Two wheels throw a table tennis ball of 40.0 to 40.6 mm by squeezing it between them, and this part is the tread. Each wheel's axis is 45 mm from the ball's line. The glass-filled nylon hub is 40 mm across and 12 mm wide, with a rib 1 mm high and about 2 mm wide round its middle, and the case round the wheel has an inside radius of 27.7 mm. The wheel runs at up to 15,300 rpm. The ball has to be gripped hard enough to leave at 12 m/s, but the side force on the thin motor spindle should stay under 20 N. With two in each machine, 40,000 are needed a year.

Grip calls for a soft, high-friction rubber: natural rubber of 40 Shore A. At 52 mm across, the tread stands 19 mm from the ball's line, so a 40 mm ball sinks in by 1 mm. That presses with about 11 N, and a 40.6 mm ball with about 17 N, both within the spindle's limit.

The rubber is 6 mm thick, so it takes up the squeeze itself. The tread fills the hub's 12 mm width, and its edges are rounded by 1 mm. To the case 1.7 mm remain, for growth at speed.

At 15,300 rpm the tread pulls on its seat with about 0.4 MPa. A stretched-on ring could lift, so the tyre is moulded and cured on the hub over a bonding coat. A groove inside closes round the hub's rib and keeps it from creeping sideways.

The part in build123d (millimetres):

```python
"""Tyre. Of 40 Shore A: it takes most of the 1 mm squeeze on its side of the ball, at 11 N, and spares the spindle."""

import math
from build123d import *

DRAFT = 1
RIB_DRAFT = 0.6
TYRE_D, RIM_D, TREAD = 52, 40, 12
ADAPTER_AF = 7


def lean(height, angle=DRAFT):
    return height * math.tan(math.radians(angle))


def drafted(sketch, amount, taper, mode=Mode.ADD):
    """Extrudes a sketch, and drafts its sides about it: they lean in by taper, or out if that is negative."""
    with BuildPart() as p:
        for face in sketch.faces():
            way = face.normal_at() * math.copysign(1, amount)
            prism = extrude(face, amount=abs(amount), dir=way, mode=Mode.PRIVATE).solid()
            sides = [f for f in prism.faces() if abs(f.normal_at().dot(way)) < 0.5]
            add(prism.draft(sides, Plane(face.center(), z_dir=way), taper) if taper else prism)
    return add(p.part, mode=mode)


def posts(plane, spots, d, height, taper=RIB_DRAFT, mode=Mode.ADD):
    """Round posts on a plane, or cored holes if subtracted; they narrow by taper as they leave it."""
    with BuildSketch(plane) as s:
        with Locations(*spots):
            Circle(d / 2)
    return drafted(s.sketch, height, taper, mode)


def holes(plane, spots, d, depth, taper=0):
    return posts(plane, spots, d, depth, taper, Mode.SUBTRACT)


def seat(floor, depth):
    """A blind seat for a shaft, from the sketch of its floor outward: the last 2.8 mm grip, the rest has draft."""
    grip = math.copysign(2.8, depth)
    extrude(floor, amount=grip, mode=Mode.SUBTRACT)
    drafted(Pos(floor.face().normal_at() * grip) * floor, depth - grip, -RIB_DRAFT, Mode.SUBTRACT)


def level(z):
    return Plane.XY.offset(z)


def make_wheel_hub():
    """Its hexagon socket opens toward the motor, at +z."""
    with BuildPart() as p:
        with BuildSketch(Plane.XZ):
            r, h, slope = RIM_D / 2, TREAD / 2, lean(TREAD / 2)
            Polygon((0, -h - 2), (5.8, -h - 2), (6, -1.1), (r - 2.3, -1.1), (r - 2.3 + slope, -h), (r - slope, -h), (r, -1), (r + 1, -0.9), (r + 1, 0.9), (r, 1), (r - slope, h), (r - 2.3 + slope, h), (r - 2.3, 1.1), (6, 1.1), (5.9, h - 2), (0, h - 2), align=None)
        revolve()
        with BuildSketch(level(-h), mode=Mode.PRIVATE) as s:
            RegularPolygon(ADAPTER_AF / 2 + 0.03, 6, major_radius=False)
        seat(s.sketch, TREAD - 2)
        holes(level(-h), [(0, 0)], 3.2, -2)
    return p.part


with BuildPart() as p:
    Cylinder(TYRE_D / 2, TREAD)
    fillet(p.edges().filter_by(GeomType.CIRCLE), 1)
    Hole(RIM_D / 2 - 1)
    add(make_wheel_hub(), mode=Mode.SUBTRACT)

result = p.part
```
